This is the upper plate of the base under a free-standing, air-balanced lifting arm; 60 are needed a year, for indoor use. Measured from the deck's centre, it lies on four 60 mm square guides that run out along the diagonals to 532 mm, on side plates whose outer faces are at 398 mm, and on solid bars with M16 threads. The pedestal stands on top and brings 3.7 kN m; its six M16 bolts pass through into those bars on a 390 mm circle, the first on the x axis. Two push-handle feet, 88 mm square, sit at x −352, y ±265, each with four M8 screws on a 62 mm square. On every diagonal an M8 stop screw enters at 505 mm and an 8 mm locking pin at 470 mm. Weight is welcome here, since it keeps the arm from tipping.

The plate closes a welded box, spreads the pedestal's load and adds ballast. I laser cut it from 10 mm S235. At 800 mm square it weighs 50 kg, all of it low down, and it just covers the side plates. The corners are cut by 45 mm, which leaves their edges 534 mm from the centre, 2 mm past the ends of the guides.

The six pedestal holes are 17.5 mm clearance holes, because the bolts pull on the solid bars beneath: 4 × 3,700 / (6 × 0.39) = 6.3 kN each on top of the preload, and the bars give the M16 threads 25 mm of grip instead of 10. The push handle and the stop screws are lightly loaded, so their M8 threads are cut straight into the 10 mm. The locking pins get 8.5 mm holes, so they drop in by hand. Threads and pin holes are made in a jig after cutting.

The part in CadQuery (millimetres):

```python
"""Deck top."""

import math
import cadquery as cq

CLEAR = {4: 4.5, 5: 5.5, 6: 6.6, 8: 9, 10: 11, 12: 13.5, 16: 17.5, 20: 22}
DECK = 800
DECK_CORNER = 45
TOP_T = 10
LEG_STOP_AT = 505
LEG_PIN_AT = 470
LEG_PIN_HOLE = 8.5
PUSH_X = -352
PUSH_W = 530
PUSH_HOLES = 62
BASE_CIRCLE = 390


def sin(degrees):
    return math.sin(math.radians(degrees))


def cos(degrees):
    return math.cos(math.radians(degrees))


def polar(radius, angle):
    return radius * cos(angle), radius * sin(angle)


def circle_of(diameter, count, start=0):
    return [polar(diameter / 2, start + 360 * k / count) for k in range(count)]


def corners(width, height, x=0, y=0):
    return [(x + i * width / 2, y + j * height / 2) for i in (-1, 1) for j in (-1, 1)]


SIDES = (-1, 1)
BASE_BOLTS = circle_of(BASE_CIRCLE, 6)
PUSH_SCREWS = [spot for s in SIDES for spot in corners(PUSH_HOLES, PUSH_HOLES, PUSH_X, s * PUSH_W / 2)]
LEG_SCREWS, LEG_PINS = circle_of(2 * LEG_STOP_AT, 4, 45), circle_of(2 * LEG_PIN_AT, 4, 45)


result = (
    cq.Workplane("XY")
    .rect(DECK, DECK)
    .extrude(TOP_T)
    .edges("|Z")
    .chamfer(DECK_CORNER)
    .faces(">Z")
    .workplane(origin=(0, 0, TOP_T))
    .pushPoints(BASE_BOLTS)
    .hole(CLEAR[16])
    .pushPoints(PUSH_SCREWS + LEG_SCREWS)
    .hole(8)
    .pushPoints(LEG_PINS)
    .hole(LEG_PIN_HOLE)
)
```
